- The job: standing inner race of a robot joint's output bearing, and seat for the fixed gear.
- Datum: bearing axis, with z = 0 at the roller centres.
- Rollers: 48, each 3 mm across and 2.9 mm long with 0.15 mm edges, on a 62.5 mm circle, leaning 45° by turns each way.
- Outer race: its land is 63 mm across.
- Fixed gear: rests on top at z = +9.2. Its spigot, 51.985 to 51.995 mm, reaches 3 mm down and must be centred here and sealed with a 0.6 mm O-ring cord.
- Sixteen M2.5 screws from above on 56.5 mm, entering 5 mm: twelve at every 30° from the x axis, and four at 75°, 165°, 255° and 345°.
- A seal lip for a 61 mm shaft runs between z = +3.5 and +6.
- Below, a thin diaphragm at z = -4.1 moves up by as much as 0.5 mm.
- Tilting moment 30 N m; greased, indoors; 5,000 a year.

Tilt decides the material. The worst roller carries 30/(12 × 0.03125) = 80 N along the axis, or 113 N at 45°, which presses the race with about 1,150 MPa. Hardened 100Cr6 takes that easily. The ring is forged, turned, drilled and tapped, and then its raceway is hardened, and raceway and bore are ground.

One 90° V takes rollers of both leans. A relief 0.8 mm wide at its root gives the grinding wheel room, and 3.0 mm of steel remains behind it. The land is 62 mm across, 0.5 mm from the outer race.

The threads are 6 mm deep in holes drilled 7.2 mm, which end 1.3 mm from the raceway. The bore is 52 mm (+0.01/0) for the spigot. Its O-ring groove leaves only 0.55 mm to the threads. The bottom stops at z = -3.1, 1.0 mm above the resting diaphragm.

CAD program (CadQuery, mm):

```python
"""Inner ring. Here z = 0 lies 8.8 mm below the roller centres, which are the brief's datum."""

import math
import cadquery as cq

inner_top = 18
edge = 0.3
lead_in = 0.3
drill_point = 140
thread_pitch = {2: 0.4, 2.5: 0.45, 3: 0.5}
fixed_bolt = 2.5
fixed_circle = 56.5
fixed_angles = sorted([*range(0, 360, 30), *range(75, 360, 90)])
fixed_thread_depth = 6
fixed_drill_depth = 7.2
spigot_d = 52
inner_d = 61
inner_bottom = 5.7
inner_land_top = 11.8
roller_d = 3
roller_circle = 62.5
roller_z = 8.8
ring_gap = 0.5
inner_land_r = (roller_circle - ring_gap) / 2
outer_land_r = (roller_circle + ring_gap) / 2
vee_depth = roller_d / math.sqrt(2)
relief_width = 0.8
relief_past = 0.1
cord_groove_width = 0.8
cord_groove_depth = 0.45
spigot_cord_z = 16.7


def polar(r, angle):
    return r * math.cos(math.radians(angle)), r * math.sin(math.radians(angle))


def bolt_circle(d, angles):
    return [polar(d / 2, angle) for angle in angles]


def tap_drill(d):
    return round(d - thread_pitch[d], 2)


def point_length(d):
    return d / 2 / math.tan(math.radians(drill_point / 2))


def tapped_hole(d, thread_depth, drill_depth):
    """A blind tapped hole down from z = 0, with a lead-in and the drill's point."""
    core_r, mouth = tap_drill(d) / 2, thread_pitch[d] / 2
    return (
        cq.Workplane("XZ")
        .polyline([(0, 0), (0, -drill_depth - point_length(2 * core_r)), (core_r, -drill_depth), (core_r, -thread_depth),
                   (d / 2, -thread_depth), (d / 2, -mouth), (d / 2 + mouth, 0)])
        .close()
        .revolve(360, (0, 0, 0), (0, 1, 0))
        .val()
    )


def raceway(side):
    """A V-groove with a relief at its root, from the lower land to the upper; side is 1 in the outer ring and -1 in the inner."""
    land_r = outer_land_r if side > 0 else inner_land_r
    root_r = roller_circle / 2 + side * vee_depth
    half = [(land_r, abs(root_r - land_r)), (root_r - side * relief_width / 2, relief_width / 2), (root_r + side * relief_past, relief_width / 2)]
    return [(r, roller_z - z) for r, z in half] + [(r, roller_z + z) for r, z in half[::-1]]


bore_r, r = spigot_d / 2, inner_d / 2

# The seal runs on the outside, above the raceway; the bore centres the fixed gear, and has an O-ring's groove
ring = (
    cq.Workplane("XZ")
    .polyline([(bore_r + edge, inner_bottom), (inner_land_r - edge, inner_bottom), (inner_land_r, inner_bottom + edge), *raceway(-1),
               (inner_land_r, inner_land_top - (inner_land_r - r)), (r, inner_land_top), (r, inner_top - lead_in), (r - lead_in, inner_top),
               (bore_r + lead_in, inner_top), (bore_r, inner_top - lead_in), (bore_r, inner_bottom + edge)])
    .close()
    .revolve(360, (0, 0, 0), (0, 1, 0))
)
cord_groove = (
    cq.Workplane("XZ")
    .moveTo(bore_r, spigot_cord_z)
    .rect(2 * cord_groove_depth, cord_groove_width)
    .revolve(360, (0, 0, 0), (0, 1, 0))
)

fixed_hole = tapped_hole(fixed_bolt, fixed_thread_depth, fixed_drill_depth)
fixed_holes = (
    cq.Workplane("XY", origin=(0, 0, inner_top))
    .pushPoints(bolt_circle(fixed_circle, fixed_angles))
    .eachpoint(lambda loc: fixed_hole.moved(loc))
)

result = ring.cut(cord_groove).cut(fixed_holes)
```
